Four sprung contact bridges in a signalling block must move together when a lever pushes from the rear. This part carries them.

Datum: y along its axis from the block's middle, rear positive; z from the axis.

- Guides 10.4 across, at y -47 to -41 and 36.5 to 39.5. The lever meets the end at y 48; allow 20 N.
- Travel 8 mm forward, stopped by a pocket from y -6 to 6 that reaches down to z -20, where it is 10 wide.
- Bridges: brass, 25 x 7 x 1, with a middle neck 5 wide. At rest they stand at y -30.5, -12.5, 16.5 and 34.5.
- The front two touch at rest and must lift after 1.5 mm. The rear two move with the plunger, touch after 4 mm and then yield.
- Bridge springs: 4.5 outside, 3.6 bore; fitted length 6.5 in front, 8 behind.
- Return spring: 8 outside, 6.4 bore, at z -15.7, from y -21 to 2.
- Insulating; the mould has no side cores.

The four bridges share one carrier and must be insulated from one another, so the plunger is BMC, pressed in a hot mould that parts along its axis. All windows then open sideways with the mould.

It is a 10 mm rod, 95 long, with a 2.5 chamfer at the lever's end. Four windows, 9 long and 5.3 high, hold bridge and spring. A bridge passes through lying flat. Turned upright, its 5 mm neck fits, while its 7 mm ends cannot come out. In the front windows 1.5 mm is left behind the bridge, which gives the delay before it lifts. Small pips centre the springs.

Above and below each window 28 mm² remains in all, so 20 N gives 0.7 MPa in plain compression.

A heel hangs below, from y 2 to 6. It stops the travel at both ends of the pocket, keeps the rod from turning, and has a tapered spigot for the return spring.

CAD program (FreeCAD, mm):

```python
"""Plunger. Here z counts from the foot of the block: the rod's axis, z 0 in the brief, lies at z 32."""

from math import radians, tan

import FreeCAD as App
import Part
from FreeCAD import Vector

DRAFT = 1
BOX_Y = (-44, 39.5)
AUX_PITCH = 18
ROWS = [(k - 1.5) * AUX_PITCH for k in range(4)]  # two closed pairs in front, two open pairs behind
TAB_T = 3
PLUNGER_D = 10
PLUNGER_Z = 32
PLUNGER_END = 48
HEEL_Y = (2, 6)
HEEL_HALF = 4.8
HEEL_Z = 12.5
HEEL_TOP = 24
BRIDGE_T = 1
WINDOW_H = 5.3
TIP_T = 1
AUX_GAP = 4
AUX_WIPE = 1.5
BLADE_T = 2
OPEN_SPRING = (4.5, 0.45, 6.5 + AUX_WIPE)
PIP = (3.2, 1)
PLUNGER_SPRING_Z = 16.3
TOUCH = BLADE_T / 2 + 2 * TIP_T + BRIDGE_T / 2
BRIDGES = [y - TOUCH for y in ROWS[:2]] + [y + TOUCH + AUX_GAP for y in ROWS[2:]]
WINDOW_L = BRIDGE_T + OPEN_SPRING[2]
WINDOWS = [y + BRIDGE_T / 2 + AUX_WIPE - WINDOW_L / 2 for y in BRIDGES[:2]] + [y - BRIDGE_T / 2 + WINDOW_L / 2 for y in BRIDGES[2:]]


def about(middle, width):
    return middle - width / 2, middle + width / 2


def prism(y, z, depth, taper):
    """A block between limits in y and z, out to depth on both sides of x = 0; a taper narrows it toward the ends."""
    inset = depth * tan(radians(taper))
    half = Part.makeWedge(
        z[0], 0, y[0], y[0] + inset, z[0] + inset,
        z[1], depth, y[1], y[1] - inset, z[1] - inset,
    )
    block = half.fuse(half.mirror(Vector(0, 0, 0), Vector(0, 1, 0)))
    return block.rotated(Vector(0, 0, 0), Vector(1, 1, 1), -120)  # the wedge's x, y, z become z, x, y


plunger = Part.makeCylinder(
    PLUNGER_D / 2, PLUNGER_END - BOX_Y[0] + TAB_T, Vector(0, PLUNGER_END, PLUNGER_Z), Vector(0, -1, 0)
)
plunger = plunger.makeChamfer(2.5, [e for e in plunger.Edges if e.CenterOfMass.y > PLUNGER_END - 0.1])
plunger = plunger.makeChamfer(0.4, [e for e in plunger.Edges if e.CenterOfMass.y < BOX_Y[0] - TAB_T + 0.1])

heel = prism(HEEL_Y, (HEEL_Z, PLUNGER_Z - 2), HEEL_HALF - 0.4, DRAFT)
heel = heel.fuse(prism(HEEL_Y, (HEEL_Z, HEEL_TOP), HEEL_HALF, DRAFT)).removeSplitter()
plunger = plunger.fuse(heel).removeSplitter()

for y in WINDOWS:
    plunger = plunger.cut(prism(about(y, WINDOW_L), about(PLUNGER_Z, WINDOW_H), PLUNGER_D / 2 + 1, -DRAFT / 2))

plunger = plunger.fuse(Part.makeCone(3, 2.5, 3, Vector(0, HEEL_Y[0] + 0.5, PLUNGER_SPRING_Z), Vector(0, -1, 0)))
for y, side in zip(WINDOWS, (-1, -1, 1, 1)):  # pips that seat the bridge springs
    base = Vector(0, y + side * (WINDOW_L / 2 + PIP[1]), PLUNGER_Z)
    plunger = plunger.fuse(Part.makeCone(PIP[0] / 2 + 0.2, PIP[0] / 2 - 0.2, 2 * PIP[1], base, Vector(0, -side, 0)))

result = plunger.removeSplitter()
Part.show(result)
```
